Design the floor and the rear wall of a vacuum lifter's welded housing, 400 a year, for use in rain. With the datum on the floor's underside, at the middle of the 250 mm wide housing, X along the housing and Y toward the operator, the end plates' inner faces stand at x ±207 up to z 123, then slope inward to ±92.5 at z 310; the wall's outside is at y -125 and the floor ends at y 119. The floor carries a 9.1 kg battery and two pumps on M6 mounts at x ±116 and ±164, y -74 and 34; M4 screws from below hold the battery's socket at (-140, 61) and (-120, 61) and a 9 V cell's holder at (108, 70) and (108, 100); a 24 mm air coupler passes at (150, 98) and a drain cock empties at (60, -87). The slab, up to 600 kg, hangs from the end plates by a 50 mm wide keel, which is welded under the floor along y 0. Through the wall, a hand must reach the cock's lever around x 70, z 61, and a 36 mm vacuum switch must go in at x 42, z 185.

Floor and wall meet along the whole housing, so I make them one sheet with one fold, which saves a long weld and leaves no seam for water. S235 at 2 mm is enough: the pumps and battery are light, and the end plates and frame stiffen the edges. The slab's weight, 2.94 kN at each end, also draws the knees of the sloping end plates together with 2.94 x 114.5 / 187 = 1.8 kN. The wall takes about half of that, 0.9 kN, or 7 MPa in the 67 mm of sheet between the window and the switch's hole. It is laser cut with all its openings, deburred, since a hand goes through the window, and folded at an inside radius of 2. The welded housing is zinc plated against the rain.

The ends follow the end plates' inner faces, slopes included, so the sheet locates them for welding. In the wall, a 61 x 71 window centred at x 80, z 63 leaves room for the lever's quarter turn, and a 38 mm hole passes the 36 mm switch. In the floor, 6.6 mm holes take the pump mounts' screws, four 4.5 mm holes take the M4 screws, a 30 mm hole clears the coupler by 3 mm all round, and a 22 mm hole lies under the cock so that the water falls outside. Rain that gets in leaves by these two large holes and over the floor's front edge, which the frame leaves open; the wall's two 5 mm weep holes, at z 18 and 121, lie too high to drain the floor.

The part in FreeCAD (millimetres):

```python
"""Shell. The closed side wall and the floor.

The solid's origin is the brief's datum, but the height constants count from the lifted slab's face, 69 (BOTTOM) below it.
"""

import math
import FreeCAD as App
import Part
from FreeCAD import Vector

THIN, MEDIUM, THICK = 2, 3, 6  # steel gauges
M4_CLEAR = 4.5
M6_CLEAR = 6.6
SHORT_SOCKET = 12
ELBOW_REACH = 13
PORT_X, PORT_Y = 150, 98
HALF_LENGTH, HALF_WIDTH, BOTTOM, SHOULDER, WALL_TOP, SLOPE = 210, 125, 69, 193, 379, 58.5
FRAME_BEND_R = 6  # inside, for 3 mm S355
WINDOW_X, WINDOW_Z, WINDOW_SIZE = 80, 132, (61, 71)
SWITCH_X, SWITCH_Z, SWITCH_HOLE = 42, 254, 38
WEEP_HOLES = [(55, 190), (-51, 87)]
TANK_SECTION = (150, 100)
TANK_Y = -12
TANK_NEAR = TANK_Y - TANK_SECTION[1] / 2
DRAIN_X = 60
DRAIN_Y = TANK_NEAR - SHORT_SOCKET - ELBOW_REACH
FILTER_HALF = 23
FILTER_OUTLET = 20
FILTER_Y = HALF_WIDTH - THICK - FILTER_HALF
SUCTION_Y = FILTER_Y - FILTER_OUTLET - ELBOW_REACH
PUMP_X = 140
HEAD_SIZE = 78
PUMP_Y = SUCTION_Y - ELBOW_REACH - HEAD_SIZE / 2
PUMP_FEET = [(x, y) for x in (-24, 24) for y in (-85, 23)]
PLUG_X = -130
PLUG_Y = 80
PLUG_SCREWS = [(-10, -19), (10, -19)]
HOLDER_X = 108
HOLDER_Y = 85
HOLDER_PITCH = 30
RIGHT = Vector(1, 0, 0)
FRONT = Vector(0, -1, 0)
SIN, TAN = (f(math.radians(SLOPE)) for f in (math.sin, math.tan))


def slope_x(z, inset=0):
    """Half the housing's length at height z, inset from the outer face of the slopes."""
    return HALF_LENGTH - (z - SHOULDER) / TAN - inset / SIN


def shoulder_z(inset):
    return SHOULDER - inset * math.tan(math.radians(90 - SLOPE) / 2)


def side_outline(inset, low=BOTTOM, high=WALL_TOP):
    """The housing seen from the side, with heights above its bottom."""
    knee = shoulder_z(inset)
    half = [(HALF_LENGTH - inset, low), (HALF_LENGTH - inset, knee)] if low < knee else [(slope_x(low, inset), low)]
    half.append((slope_x(high, inset), high))
    return [(x, z - BOTTOM) for x, z in half] + [(-x, z - BOTTOM) for x, z in reversed(half)]


FLOOR_SCREWS = [(PLUG_X + x, PLUG_Y + y) for x, y in PLUG_SCREWS] + [(HOLDER_X, HOLDER_Y + s * HOLDER_PITCH / 2) for s in (-1, 1)]


def angle_profile(run, drop, t):
    """A leg along X with a flange hanging from its end, inside radius t; the origin is the inside corner."""
    inner = t * math.sqrt(0.5) - t
    outer = 2 * t * math.sqrt(0.5) - t
    inside_bend = Part.Arc(Vector(-t, 0, 0), Vector(inner, inner, 0), Vector(0, -t, 0)).toShape()
    outside_bend = Part.Arc(Vector(t, -t, 0), Vector(outer, outer, 0), Vector(-t, t, 0)).toShape()
    flange = Part.makePolygon([Vector(0, -t, 0), Vector(0, t - drop, 0), Vector(t, t - drop, 0), Vector(t, -t, 0)])
    leg = Part.makePolygon([Vector(-t, t, 0), Vector(-run, t, 0), Vector(-run, 0, 0), Vector(-t, 0, 0)])
    return Part.Face(Part.Wire([inside_bend] + flange.Edges + [outside_bend] + leg.Edges))


profile = angle_profile(2 * HALF_WIDTH - THICK - THIN, WALL_TOP - BOTTOM, THIN)
profile.Placement = App.Placement(
    Vector(-HALF_LENGTH, THIN - HALF_WIDTH, THIN),
    App.Rotation(FRONT, Vector(0, 0, -1), RIGHT, "XYZ"),
)
part = profile.extrude(RIGHT * (2 * HALF_LENGTH))

points = [Vector(x, HALF_WIDTH, z) for x, z in side_outline(MEDIUM)]
outline = Part.Face(Part.makePolygon(points + points[:1])).extrude(FRONT * (2 * HALF_WIDTH))
knee_z = shoulder_z(MEDIUM) - BOTTOM
knees = [e for e in outline.Edges if abs(e.CenterOfMass.z - knee_z) < 0.01]
outline = outline.makeFillet(FRAME_BEND_R, knees)
part = part.common(outline)

window = Part.makeBox(
    WINDOW_SIZE[0], THIN, WINDOW_SIZE[1],
    Vector(WINDOW_X - WINDOW_SIZE[0] / 2, -HALF_WIDTH, WINDOW_Z - BOTTOM - WINDOW_SIZE[1] / 2),
)
window = window.makeFillet(5, [e for e in window.Edges if abs(e.Length - THIN) < 0.01])
wall_holes = [(SWITCH_X, SWITCH_Z, SWITCH_HOLE / 2)] + [(x, z, 2.5) for x, z in WEEP_HOLES]
cutters = [window] + [
    Part.makeCylinder(r, THIN, Vector(x, THIN - HALF_WIDTH, z - BOTTOM), FRONT) for x, z, r in wall_holes
]

floor_holes = [(s * PUMP_X + x, PUMP_Y + y, M6_CLEAR / 2) for s in (-1, 1) for x, y in PUMP_FEET]
floor_holes += [(x, y, M4_CLEAR / 2) for x, y in FLOOR_SCREWS]
floor_holes.append((PORT_X, PORT_Y, 15))  # for the quick coupler
floor_holes.append((DRAIN_X, DRAIN_Y, 11))  # under the drain cock
cutters += [Part.makeCylinder(r, THIN, Vector(x, y, 0)) for x, y, r in floor_holes]

result = part.cut(cutters).removeSplitter()
Part.show(result)
```
